A tiny motor drives a servo's gear train through this pinion, at up to 15,000 rpm and 2.2 N mm stalled, in grease. It sits on the motor's plain 1 mm shaft, which ends 3.4 mm above the motor's front face; a fixed deck fills the first 1.0 mm. The wheel it drives has 31 teeth of module 0.3, a profile shift of -0.5, tips on 9.6 mm and roots on 8.25 mm. Its axis is 5.85 mm away and its face lies from 1.9 to 2.9 mm above the motor's front. The wheel's teeth are already thinned by 0.058 mm toward the 0.08 mm of backlash that the mesh needs. Production is 50,000 a year.

At 5.85 mm with 31 teeth of module 0.3, the pinion gets eight teeth. The load is only 2.2 / 1.2 = 1.8 N, so free-cutting brass is enough: turned, reamed and hobbed.

- **Teeth:** eight standard teeth would be badly undercut. A shift of +0.5 matches the wheel's -0.5 and keeps the centre distance. The hob goes 0.03 mm deeper, which thins the teeth by 0.022 mm and completes the backlash.
- **Tips:** cut to 3.21 mm, to keep a land on them. They clear the wheel's roots by 0.12 mm.
- **Length:** 2 mm, flush with the shaft's end. That covers the wheel with 0.5 mm over on each side and stays 0.4 mm off the deck.
- **Bore:** 0.985 mm, a 0.015 mm press on the shaft, with a chamfer on the side that goes on first. The rim under the teeth is 0.45 mm.

The model, in CadQuery:

```python
"""Motor pinion. z = 0 is the end toward the motor, 1.4 mm above the motor's front face."""

import math
import cadquery as cq

MODULE = 0.3
BACKLASH = 0.08  # in a mesh: room for the scatter of the moulded seats, and for the gears' runout
STAGE_1 = (MODULE, 8, 31, BACKLASH)  # module, pinion's teeth, wheel's teeth, backlash
PRESSURE_ANGLE = 20
SHIFT = 0.5  # plus on the pinions, minus on the wheels: the centre distances stay standard
PINION_ADDENDUM = 0.85  # in modules: topped, to keep a land on the tips
HOB_SINK = 0.03  # the pinions are hobbed so much deeper, which thins their teeth and clears the wheels' tips
FINE_PRESS = 0.015  # a ground pin in a reamed hole
BREAK = 0.1
MOTOR_SHAFT_D = 1
MOTOR_PINION_L, MOTOR_PINION_BORE = 2, MOTOR_SHAFT_D - FINE_PRESS


def pinion_d(stage):
    module, teeth = stage[:2]
    return module * (teeth + 2 * (PINION_ADDENDUM + SHIFT))


def pinion_teeth(stage):
    """Their number, their shift as hobbed, and no further thinning."""
    return stage[1], SHIFT - HOB_SINK / stage[0], 0


def tooth_outline(stage, teeth, shift, thinning, tip_d):
    """Involute teeth, the first on +x."""
    module, pressure = stage[0], math.radians(PRESSURE_ANGLE)
    pitch_r = module * teeth / 2
    base_r = pitch_r * math.cos(pressure)
    root_r, tip_r = pitch_r - (1.25 - shift) * module, tip_d / 2
    thickness = module * (math.pi / 2 + 2 * shift * math.tan(pressure)) - thinning

    def polar(r, angle):
        return r * math.cos(angle), r * math.sin(angle)

    def flank(r, middle, side):
        roll = math.acos(base_r / max(r, base_r))
        half = thickness / (2 * pitch_r) + math.tan(pressure) - pressure - math.tan(roll) + roll
        return polar(r, middle + side * half)

    step, middle_r = 2 * math.pi / teeth, (base_r + tip_r) / 2
    outline = cq.Workplane("XY").moveTo(*flank(root_r, 0, -1))
    for middle in (k * step for k in range(teeth)):
        outline = (
            outline.lineTo(*flank(base_r, middle, -1))
            .threePointArc(flank(middle_r, middle, -1), flank(tip_r, middle, -1))
            .threePointArc(polar(tip_r, middle), flank(tip_r, middle, 1))
            .threePointArc(flank(middle_r, middle, 1), flank(base_r, middle, 1))
            .lineTo(*flank(root_r, middle, 1))
            .threePointArc(polar(root_r, middle + step / 2), flank(root_r, middle + step, -1))
        )
    return outline.close()


result = (
    tooth_outline(STAGE_1, *pinion_teeth(STAGE_1), pinion_d(STAGE_1))
    .extrude(MOTOR_PINION_L)
    .faces("<Z")
    .workplane(origin=(0, 0, 0))
    .cskHole(MOTOR_PINION_BORE, MOTOR_PINION_BORE + 2 * BREAK, 90)
)
```
